Dead weights in a micro hardness tester rest on a vertical shaft, which a lever lowers by up to 1.5 until its foot bears on the indenter rod with up to 9.7 N. From the foot upward, raised, it passes a fixed lined bush of 4 bore at 7.7 to 11.7, a 2 mm cross pin at 22.2 on the lever, the underside of a 20 wide weight seat at 42.4 with a retaining clip (groove 3.2 across) below it, and the 4 mm hole of a cup lid that moves with the chosen force, its top between 90.7 and 105.4; the cover's ceiling is at 109.7, and at the smallest force the cup lifts the shaft by 0.5. Seat, clip and pin weigh 4.8 g and should make 15 g with the shaft, true to 0.25 g; it runs dry, and 120 are made a year.

The shaft is a guide and a weight, so its diameter and length have to suit both.

At 3.95 across it has 0.05 of play in bush and lid. At 108 long it still reaches through the lid in the lid's top position, and with the cup lifting it by 0.5 it stays 1.2 below the ceiling. That makes about 1307 mm³, or 10.3 g at 7.9 g/cm³. With the 4.8 g attached it comes to 15.1 g, inside the 0.25 g allowed.

It is turned from 303 stainless and ground over its whole length, because it slides without oil and rust would change friction and mass.

The cross hole is 1.99 for a press fit of the pin. It leaves 4.7 mm², so 9.7 N gives about 2 MPa. The clip's groove is 0.65 wide and holds the discs' load even if the seat's press fit slips. Both ends have 0.4 chamfers, which lead it into bush and lid.

The model, in CadQuery:

```python
"""Weight shaft."""

from math import pi
import cadquery as cq

FLOOR_Z = 347
FOCUS_Z = 252.5
PARFOCAL = 45
PLAY = 0.05  # running fits, taken off the shaft
TIGHT = 0.02  # press fits: added to a made shaft, or taken off the seat of a bought pin or bearing (N7)

TURRET_Z = FOCUS_Z + PARFOCAL
SLEEVE_TOP = 35.8
ROD_CAP_T = 1.5
FOOT_GAP = 0.5
LEVER_Z = FLOOR_Z + 8
DIAL_PLACES = 8
FINE_MODULE = 0.5
DIAL_TEETH = 20
SELECTOR_TEETH = 60
RACK_TEETH = 32
CUP_STEP = pi * FINE_MODULE * RACK_TEETH * DIAL_TEETH / SELECTOR_TEETH / DIAL_PLACES
STEP_CLEAR = 1.6
DISCS = [(25, 34), (50, 42), (100, 50), (100, 58), (200, 66), (500, 74)]  # grams, diameter
GUIDE_D = 4
SHAFT_D = GUIDE_D - PLAY
CUP_Z = FLOOR_Z + 13.5
CUP_FLOOR = 3
SEAT_Z = CUP_Z + CUP_FLOOR + STEP_CLEAR + len(DISCS) * CUP_STEP
SHAFT_Z, SHAFT_L = TURRET_Z + SLEEVE_TOP + ROD_CAP_T + FOOT_GAP, 108
CROSS_PIN_D, CROSS_PIN_Z, SEAT_CLIP = 2, LEVER_Z + 2.5, (3.2, 7, 0.6)  # DIN 6799: groove, outside, thickness
CROSS_PIN_SEAT = CROSS_PIN_D - TIGHT / 2

shaft = cq.Workplane("XY").circle(SHAFT_D / 2).extrude(SHAFT_L).edges("%CIRCLE").chamfer(0.4)

clip_groove = (
    cq.Workplane("XY", origin=(0, 0, SEAT_Z - SHAFT_Z - SEAT_CLIP[2]))
    .circle(SHAFT_D)
    .circle(SEAT_CLIP[0] / 2)
    .extrude(SEAT_CLIP[2] + PLAY)
)
cross_pin_hole = (
    cq.Workplane("YZ", origin=(0, 0, CROSS_PIN_Z - SHAFT_Z))
    .circle(CROSS_PIN_SEAT / 2)
    .extrude(SHAFT_D, both=True)
)

result = shaft.cut(clip_groove).cut(cross_pin_hole)
```
